This part holds a toy robot's face in front of its body and above it. Sizes are in mm from the wheel axle's centre line: y to the rear, z up.

- Deck: top at z = -6.5, underside at -9, front edge at y = -27. Its slot runs from y = -23.45 to -11.55 and is 2.4 wide.
- A battery holder lies under the deck, with its top at z = -12.
- Face: a crosswise plate, 2.5 thick, with its front at y = -42. A slit 2.4 wide runs from its lower edge, at z = 16, up to z = 22. It is pushed down from above.
- Load: 10 N to the rear on the face at z = 38.3. The neck must not lever out of the deck.
- Fitted by hand from above, without tools.
- Room: y from -55 to -3; nothing behind the face may reach the axle.
- Indoor use; 20,000 a year.

Both joints are slits for 2.5 mm sheet, so the neck is a laser-cut plywood plate.

It is a crescent, about 9.5 mm broad at the front, that curves from the deck to the face and stays clear of the axle. A slit in its top, 6 mm deep, crosses the face's own slit. The prong behind that slit is 6 mm wide: the knock puts 10 x 16.3 = 163 N mm on it, or 11 MPa.

At the deck the knock tries to lift the front of the foot. A toe hooks 2.5 mm under the deck there, and a heel rests on top, 15.25 mm behind the toe's middle, so the toe sees 29 N. The foot's front is relieved by 10 degrees, so the neck can be tipped forward to put the toe in. The toe ends 0.5 mm above the holder.

The weakest section runs from the tab's front corner to the inner curve. It is 6.8 mm deep and sees about 22 MPa, which needs a test.

CAD program (build123d, mm):

```python
"""Neck. Goes into the deck toe first; a knock on the face presses its heel on the deck and its toe under it.

Drawn flat, from the axle's centre line: x here is the brief's y (to the rear), y here is its z (up), and z runs along the axle.
"""

from build123d import *

PLY = 2.5  # three-ply basswood, ordered sanded to this thickness
GRIP = 0.1  # slots are this much smaller than what is pushed into them; trial cuts hold their width within 0.05
SLOT = PLY - GRIP
LEAD_IN = 0.5  # on tabs and at the mouths of slits
DECK_TOP = -6.5
DECK_UNDER = DECK_TOP - PLY
NECK_OUTER = (-14, 23)
NECK_OUTER_R = 32.5
NECK_INNER = (-11.5, 23.5)
NECK_INNER_R = 25.5
NECK_TOP = 28
NECK_HEEL = -9.5
NECK_NOSE_R = 1.5
NECK_HEEL_R = 2.5
NECK_BACK = 6  # width of the prong behind the face, which takes a knock on the eyes
NECK_TAB_Y = -17.5
NECK_TAB_L = 12
NECK_TAB_FRONT = NECK_TAB_Y - NECK_TAB_L / 2
NECK_TAB_REAR_H = 1
NECK_TOE = (2.5, 1, 2.5)  # hooks under the deck: length, height at its tip and at its root
NECK_SWING = 10  # degrees that the neck is tipped forward to put the toe in; the foot is relieved for it
FACE_Y = -42  # front
HALVING_Z = 22  # where the slits of face and neck meet


def corners(sketch, *points):
    """The sketch's corner nearest to each point."""
    return [sketch.vertices().sort_by_distance((*point, 0))[0] for point in points]


def slit(depth):
    """Half of a cross-halving: it runs from its mouth at the origin along +x, and has a lead-in."""
    half = [(-LEAD_IN, SLOT / 2 + LEAD_IN), (0, SLOT / 2 + LEAD_IN), (LEAD_IN, SLOT / 2), (depth, SLOT / 2)]
    with BuildSketch() as outline:
        Polygon(*[(x, -y) for x, y in half], *reversed(half), align=None)
    return outline.sketch


toe_l, tip_h, root_h = NECK_TOE
tab = [(0, 0), (0, -PLY), (-toe_l, -PLY), (-toe_l, -PLY - tip_h), (0, -PLY - root_h), (toe_l, -PLY - root_h), (NECK_TAB_L, -NECK_TAB_REAR_H), (NECK_TAB_L, 0)]
with BuildPart() as neck:
    with BuildSketch() as outline:
        with Locations(NECK_OUTER):
            Circle(NECK_OUTER_R)
        with Locations(NECK_INNER):
            Circle(NECK_INNER_R, mode=Mode.SUBTRACT)
        with Locations((NECK_HEEL, DECK_TOP)):
            Rectangle(2 * NECK_OUTER_R, NECK_TOP - DECK_TOP, align=(Align.MAX, Align.MIN), mode=Mode.INTERSECT)
        with Locations((FACE_Y + PLY, HALVING_Z)):
            Polygon((0, -2 * NECK_BACK), (NECK_BACK, 0), (NECK_BACK, NECK_TOP - HALVING_Z), (0, NECK_TOP - HALVING_Z), align=None)
        fillet(outline.vertices().group_by(Axis.Y)[-1], NECK_NOSE_R)
        fillet(outline.vertices().group_by(Axis.X)[-1].sort_by(Axis.Y)[-1], NECK_HEEL_R)
        with Locations((NECK_TAB_FRONT, DECK_TOP)):
            Rectangle(NECK_TAB_L, PLY, rotation=-NECK_SWING, align=Align.MAX, mode=Mode.SUBTRACT)
            Polygon(*tab, align=None)
        fillet(corners(outline, (NECK_TAB_FRONT - toe_l, DECK_UNDER)), LEAD_IN)
        with Locations((FACE_Y + PLY / 2, NECK_TOP)):  # for the face
            add(slit(NECK_TOP - HALVING_Z), rotation=-90, mode=Mode.SUBTRACT)
    extrude(amount=PLY)

result = neck.part
```
